Current for a rail cart comes through sliding contacts, and this is the piece that wears.

- It hangs under a steel plate 70 wide and 110 long, 8 thick, with four 9 mm holes at ±23 across and ±35 along from its centre.
- M8 × 25 screws come down through the plate and 2.5 mm washers. One also holds a 3 mm cable lug.
- It carries 80 A to a conductor rail, pressed on with up to 170 N.
- It runs both ways at 25 m/min and meets joints that step up by 2 mm.
- It should be cheap to replace and last as long as its height allows.

Annual quantity: 180, plus spares.

Brass conducts well, slides well and cuts freely, so I saw a block from C360 bar to the plate's own outline, 70 × 110, and make it 30 high.

Because it runs both ways, both ends of the sliding face get a ramp, 12 long at 15°. That is 3.2 high, enough for a 2 mm step. About 60 cm² of flat face is left, or 1.3 A/cm² if it all touches.

The four M8 holes are blind, tapped 17 deep from above, so no screw shows in the sliding face. A screw reaches 14.5 into them, or 11.5 where it also holds the cable lug. Some 8 mm of brass remains below the drilled holes for wear. The ramps themselves are under 2 mm high after 1.2 mm of wear, so they must be recut on the way.

CAD program (CadQuery, mm):

```python
"""Shoe. Its sliding face lies on z = 0; both ends lead in over rail joints."""

import math
import cadquery as cq

SHOE_L = 110
SHOE_W = 70
SHOE_H = 30
SHOE_LEAD, SHOE_SLOPE = 12, 15  # length and angle of the ramps that lift it over a conductor's joints
SHOE_SCREWS = [(sx * 23, sy * 35) for sy in (1, -1) for sx in (-1, 1)]  # across and along from the centre, to match the plate's holes
SHOE_TAP, SHOE_DRILL = 17, 20  # depths; they leave 8 to wear


def drill_point(diameter, angle=140):
    return diameter / 2 / math.tan(math.radians(angle / 2))


def tapped_hole(size, pitch, tapped, drilled, angle=140):
    """A blind tapped hole that runs from z = 0 along -z, with its drill's point."""
    core = round(size - pitch, 1) / 2
    return (
        cq.Workplane("XZ")
        .polyline([(0, 0), (size / 2, 0), (size / 2, -tapped), (core, -tapped), (core, -drilled), (0, -drilled - drill_point(2 * core, angle))])
        .close()
        .revolve(360, (0, 0, 0), (0, 1, 0))
    )


rise = SHOE_LEAD * math.tan(math.radians(SHOE_SLOPE))
shoe = (
    cq.Workplane("YZ")
    .polyline([
        (-SHOE_L / 2 + SHOE_LEAD, 0),
        (SHOE_L / 2 - SHOE_LEAD, 0),
        (SHOE_L / 2, rise),
        (SHOE_L / 2, SHOE_H),
        (-SHOE_L / 2, SHOE_H),
        (-SHOE_L / 2, rise),
    ])
    .close()
    .extrude(SHOE_W / 2, both=True)
)

hole = tapped_hole(8, 1.25, SHOE_TAP, SHOE_DRILL)
for x, y in SHOE_SCREWS:
    shoe = shoe.cut(hole.translate((x, y, SHOE_H)))

result = shoe
```
